A robot's laser scanner looks out through an open slit all round, and this part is the slit's visible floor: it hides the metal plate beneath and the hardware on it. From the plate's centre and upper face (x right, y forward, mm), the scanner, 76 across, stands at (0, 160) and looks out about 30 up. Pillars 20 across stand at (±125, -145) and (±185, 60), a 50 duct at (0, -182) and a 25 pipe at (-122, -60). Studs with nuts 15 across corners rise 5 at (±160, ±42), and screw heads 9.5 across rise 2.75 at (±160, ±16). The plate has M4 threads 220 × 220 apart. The plastic shell round it leaves an opening of 240 radius, its edge 6.4 up. Expect mist and wiping, no load, and 300 robots a year.

With no load and only round cut-outs, a flat disc will do, routed from black ABS sheet. A laser would melt the edges of ABS this thick and give off toxic fumes, and a small cutter gets into even the 5.5 mm holes. Black hides the joints deep in the slit and needs no paint.

The thickness comes from the hardware: 5 mm brings the surface level with the stud ends and buries the screw heads, so apart from its own four screw heads only the pillars, duct, pipe and scanner stand above it. It also stays 1.4 mm below the shell's edge and far below the scanner's view.

The radius is 239.5 mm, 0.5 mm inside the shell's opening. Pillars, duct and pipe get holes 1 mm larger than themselves, the scanner 2 mm, the nuts 18 mm and the heads 12 mm.

ABS grows more than a metal plate. At the fixing screws, 156 mm from the centre, 30 degrees of warming makes about 0.3 mm. Holes of 5.5 mm for M4 screws leave 0.75 mm all round for that.

CAD program (OpenSCAD, mm):

```openscad
// Slit liner.

$fn = 96;

SIDES = [-1, 1];
ROD_X = 160;
ROD_Y = 42;
ROD_NUT_ROOM = 18;
BRIDGE_BOLTS = 32;
RIM_R = 240;
LINER_T = 5;
LINER_R = RIM_R - 0.5;
LINER_BOLTS = [220, 220];
SLIT_POST_D = 20;
SLIT_POSTS = [for (p = [[125, -145], [185, 60]], side = SIDES) [side * p[0], p[1]]];
DUCT_Y = -182;
DUCT_D = 50;
LIDAR_Y = 160;
LIDAR_D = 76;
OVERFLOW = [-122, -60];
DOWN_D = 25;

// The four places of a rectangular bolt pattern.
function corners(size) = [for (i = SIDES, j = SIDES) [i * size[0] / 2, j * size[1] / 2]];

RODS = corners([2 * ROD_X, 2 * ROD_Y]);
BRIDGE_HOLES = corners([2 * ROD_X, BRIDGE_BOLTS]);

module circles(places, diameter) {
    for (place = places)
        translate(place)
            circle(d = diameter);
}

module liner() {
    linear_extrude(height = LINER_T)
        difference() {
            circle(r = LINER_R, $fn = 360);
            circles(SLIT_POSTS, SLIT_POST_D + 1);
            circles([[0, DUCT_Y]], DUCT_D + 1);
            circles([[0, LIDAR_Y]], LIDAR_D + 2);
            circles(corners(LINER_BOLTS), 5.5);
            circles(RODS, ROD_NUT_ROOM);
            circles(BRIDGE_HOLES, 12);
            circles([OVERFLOW], DOWN_D + 1);
        }
}

liner();
```
